Under each heel of a walking toy a wheel must roll forward freely and lock backward, holding about 10 mN m, with little lost travel against a step of 18 mm. It turns on a 2 mm steel axle between faces 18.4 mm apart and carries two rubber tyres, 14 mm across, 5.5 mm wide with a 7.5 mm bore, one on either side of an acetal pawl; the pawl is 3 mm wide, lies in the wheel's middle plane, pivots 11 mm from the axle and drops in by its own weight. Floors are dry and indoors, and 200,000 wheels are needed a year.

Lost travel sets the number of teeth. With 24, one tooth is 14π/24 = 1.8 mm on the floor, a tenth of a step at worst. The teeth are 11 mm across and 0.7 mm deep, so they stay well inside the 14 mm tyres and off the floor. At about 5 mm radius, 10 mN m is only 2 N on a tooth.

The ratchet is 3 mm wide like the pawl. On either side a shoulder stops the tyre 3 mm from the middle, clear of the pawl. The hubs are 8 mm across, so the tyres are stretched by 0.5 mm and grip. Overall the wheel is 18 mm wide, with 0.2 mm to each face.

PA6 is tough and runs well on steel and against acetal. It is injection moulded and parted at one face of the ratchet. Two core pins meet there, so the bore is closest at 2.14 mm and opens slightly toward both ends. Ring grooves core the hubs to keep the walls even.

CAD program (CadQuery, mm):

```python
"""Ratchet wheel."""

import math
import cadquery as cq

CORE_DRAFT = 0.6
RATCHET_TEETH = 24
RATCHET_D = 11
RATCHET_ROOT_D = 9.6
RATCHET_W = 3
HUB_D = 8
WHEEL_W = 18
TYRE_X = 3
SHAFT_D = 2


def step_from(point, distance, angle):
    return point[0] + distance * math.cos(math.radians(angle)), point[1] + distance * math.sin(math.radians(angle))


def running_bore(waist):
    """A bore for a 2 mm shaft, cored by two pins that meet at the waist."""
    r, flare = SHAFT_D / 2 + 0.07, 12 * math.tan(math.radians(CORE_DRAFT))
    profile = [(0, waist - 12), (r + flare, waist - 12), (r, waist), (r + flare, waist + 12), (0, waist + 12)]
    return cq.Workplane("XZ").polyline(profile).close().revolve(360, (0, 0, 0), (0, 1, 0))


pitch = 360 / RATCHET_TEETH
teeth = [step_from((0, 0), d / 2, k * pitch + lag) for k in range(RATCHET_TEETH) for d, lag in ((RATCHET_ROOT_D, 0), (RATCHET_D, pitch - 3), (RATCHET_D, pitch - 0.5))]
ratchet = cq.Workplane("XY").polyline([(x, -y) for x, y in teeth]).close().extrude(RATCHET_W / 2, both=True)

groove = [(1.95, WHEEL_W / 2), (2.05, TYRE_X + 1), (2.95, TYRE_X + 1), (3.05, WHEEL_W / 2)]  # cores the hub
half = [(0, WHEEL_W / 2), *groove, (HUB_D / 2 - 0.4, WHEEL_W / 2), (HUB_D / 2 - 0.08, WHEEL_W / 2 - 0.4), (HUB_D / 2, TYRE_X), (RATCHET_ROOT_D / 2 - 0.4, TYRE_X), (RATCHET_ROOT_D / 2 - 0.2, RATCHET_W / 2 - 0.1)]
wheel = (
    cq.Workplane("XZ")
    .polyline(half + [(r, -z) for r, z in half[::-1]])
    .close()
    .revolve(360, (0, 0, 0), (0, 1, 0))
    .union(ratchet)
    .cut(running_bore(RATCHET_W / 2))
)

result = wheel
```
